- Links a cylinder's piston rod to a carrier that may lag 3 mm behind it when a label pad lands.
- Datum: the upper end of the rod's thread, measured downward. Below it the rod has 16 mm of M6 thread. The rod itself is 6 mm thick, so it has no shoulder.
- Carrier: top at 12.5 mm, underside at 55 mm, with a 9 mm bore. A rail guides it, so the bolt must not.
- A spring, 13 mm outside and 11 mm inside, stands on a seat in the carrier at 29 mm and needs 23.5 mm of fitted length.
- A rubber ring, 20 mm outside and 13.6 mm inside, lies on the carrier with its top at 8.5 mm. It must be met after 3 mm of overrun.
- An inductive switch looks sideways at 7.5 mm, its tip 11 mm from the axis. It must respond to the overrun.
- An M8 washer, 1.6 mm thick, lies under the carrier and must be held there.
- Forces: 90 N push, 78 N pull, 30 times a minute.

One turned piece can be spring seat, buffer stop, switch target and tie rod. I make it from stainless 303 bar.

The collar is 20 mm in diameter and 5.5 mm thick. Its underside gives the spring its 23.5 mm and stands 3 mm above the rubber ring. After the overrun it covers the switch's axis, with a 1 mm gap at its side.

Below it a 10 mm neck fits inside the spring and leaves 2 mm of wall around the M6 thread, which is 17.5 mm deep. The neck ends 6 mm above the spring's seat, so it cannot strike the narrower bore. The rod has no shoulder to tighten the bolt against, and push and pull in turn could unscrew it, which would lower the carrier by 1 mm a turn. So I set it on the rod's thread with threadlocker, its top level with the thread's upper end. Threadlocker cures slowly on stainless, so both threads are degreased and primed with its activator, and it cures fully before the first stroke.

The shank is 8 mm, with 0.5 mm of float all round, so the rail alone guides the carrier. Near its end a groove 6 mm in diameter takes a clip under the washer. The 78 N pull puts 78 / 28 = 2.8 MPa on that section.

The model, in CadQuery:

```python
"""Adapter bolt. Its origin is the brief's datum, on the rod's axis. Here z points up, so the brief's depths are negative."""

import cadquery as cq

TAP_DRILL = 5
CLIP_THICK = 0.7
CLIP_SLOT = 0.8

# Heights in the whole machine's coordinates, not the bolt's
RING_TOP = 179
ROD_D = 6
ROD_OUT = 22
ROD_THREAD = 16
CARRIER_BOTTOM = 102
BOLT_Z = RING_TOP - ROD_OUT

BOLT_COLLAR_D, BOLT_COLLAR, BOLT_NECK_D, BOLT_NECK = 20, 5.5, 10, 23
BOLT_D, BOLT_LONG = 8, 59
BOLT_CLIP, WASHER_THICK = 6, 1.6  # DIN 6799, ISO 7089
CHAMFER = 0.5

CLIP_Z = CARRIER_BOTTOM - WASHER_THICK - CLIP_THICK
CLIP_GROOVE = CLIP_Z + CLIP_THICK - CLIP_SLOT - BOLT_Z

# Half section of (radius, z) corners, with both ends chamfered
BOLT_SECTION = [
    (0, -BOLT_LONG),
    (BOLT_D / 2 - CHAMFER, -BOLT_LONG),
    (BOLT_D / 2, -BOLT_LONG + CHAMFER),
    (BOLT_D / 2, -BOLT_NECK),
    (BOLT_NECK_D / 2, -BOLT_NECK),
    (BOLT_NECK_D / 2, -BOLT_COLLAR),
    (BOLT_COLLAR_D / 2, -BOLT_COLLAR),
    (BOLT_COLLAR_D / 2, -CHAMFER),
    (BOLT_COLLAR_D / 2 - CHAMFER, 0),
    (0, 0),
]

bolt = cq.Workplane("XZ").polyline(BOLT_SECTION).close().revolve(360, (0, 0, 0), (0, 1, 0))

# Groove for the clip
groove = (
    cq.Workplane("XY")
    .workplane(offset=CLIP_GROOVE)
    .circle(BOLT_D)
    .circle(BOLT_CLIP / 2)
    .extrude(CLIP_SLOT)
)
bolt = bolt.cut(groove)

# Tapped hole, set on the rod with threadlocker
tap_drill = cq.Workplane("XY").circle(TAP_DRILL / 2).extrude(-(ROD_THREAD + 3.5))
thread = cq.Workplane("XY").circle(ROD_D / 2).extrude(-(ROD_THREAD + 1.5))
bolt = bolt.cut(tap_drill).cut(thread)

result = bolt
```
